- Axle of a spring balancer: it anchors the spring's inner end, and a worm wheel on it sets the tension. A rope drum turns on it.
- Datum: z = 0, the rear face of the first drum bearing, z toward the wheel.
- Drum bearings: two 6801 (12 x 21 x 5), at z = 0 to 5 and 8.5 to 13.5.
- Worm wheel with hub: 10 mm bore, z = 13.5 to 32.5, with a keyway for a 3 x 3 x 12 key.
- Housing bores, 10 mm: z = 32.7 to 39, and z = -26.5 to -20.7.
- Spring: strip 20 x 0.9 from z = -20.3 to -0.3, wound for a 24 mm core. Its inner hook reaches 4.3 mm inward.
- Torque: 3.8 N m between spring and wheel. Rope pull on the drum: up to 71 N.
- It turns only when the tension is set. 150 a year.

All diameters lie on one axis, so it is turned from C45 bar. The front journal and bearing seat are cut in one chucking.

The spring's core is 24 mm across and 20 long. A slot 1.5 wide and 4.5 deep runs along it for the hook. In front of the core, a 14.5 mm step meets only the bearing's inner ring, so the drum turns freely. Both bearings share one 11.99 mm seat.

From there to the front it is 9.96 mm, which passes through the wheel and runs in the housing. The rear journal has the same size. It turns rarely, so plain bores are enough.

The key's seat is 1.8 mm deep. At a radius of 5 mm, 3.8 N m is 760 N. On 9 mm of straight key and the 1.2 mm that stands out, that is 70 MPa. Torsion in the plain 10 mm shaft is about 19 MPa, and higher at the key seat. The surface is blackened.

The model, in CadQuery:

```python
"""Spindle. z = 0 lies 3.5 mm behind the brief's datum, the rear face of the first drum bearing."""

import cadquery as cq

LEAD_IN = 0.5
ABUTMENT_D = 14.5
INNER_SEAT_D = 11.99
JOURNAL_D, RUNNING = 10, 0.04
KEY_W = 3
KEY_L = 12
KEY_Z = 29
KEY_SEAT = 1.8
SPINDLE_ENDS, ARBOR, ARBOR_D = (-22.5, 42), (-17, 3), 24
HOOK_W, HOOK_DEPTH = 1.5, 4.5
DRUM_BACK = 3.5
DRUM_FRONT = 17


def turned(points):
    """Half a section through (radius, z), revolved about z."""
    return cq.Workplane("XZ").polyline(points).close().revolve(360, (0, 0), (0, 1))


r, seat, c = (JOURNAL_D - RUNNING) / 2, INNER_SEAT_D / 2, LEAD_IN
rear, front = SPINDLE_ENDS
spindle = turned([(0, rear), (r - c, rear), (r, rear + c), (r, ARBOR[0]), (ARBOR_D / 2, ARBOR[0]), (ARBOR_D / 2, ARBOR[1]),
                  (ABUTMENT_D / 2, ARBOR[1]), (ABUTMENT_D / 2, DRUM_BACK), (seat, DRUM_BACK), (seat, DRUM_FRONT - 0.2 - c),
                  (seat - c, DRUM_FRONT - 0.2), (r, DRUM_FRONT - 0.2), (r, front - c), (r - c, front), (0, front)])

keyway = (
    cq.Workplane("YZ", origin=(JOURNAL_D / 2 - KEY_SEAT, 0, KEY_Z))
    .slot2D(KEY_L, KEY_W, 90)
    .extrude(KEY_W)
)
# slot for the spring's inner hook
hook_slot = cq.Workplane("XY", origin=(ARBOR_D / 2, 0, 0)).box(2 * HOOK_DEPTH, HOOK_W, -2 * ARBOR[0] + 2)

result = spindle.cut(keyway).cut(hook_slot)
```
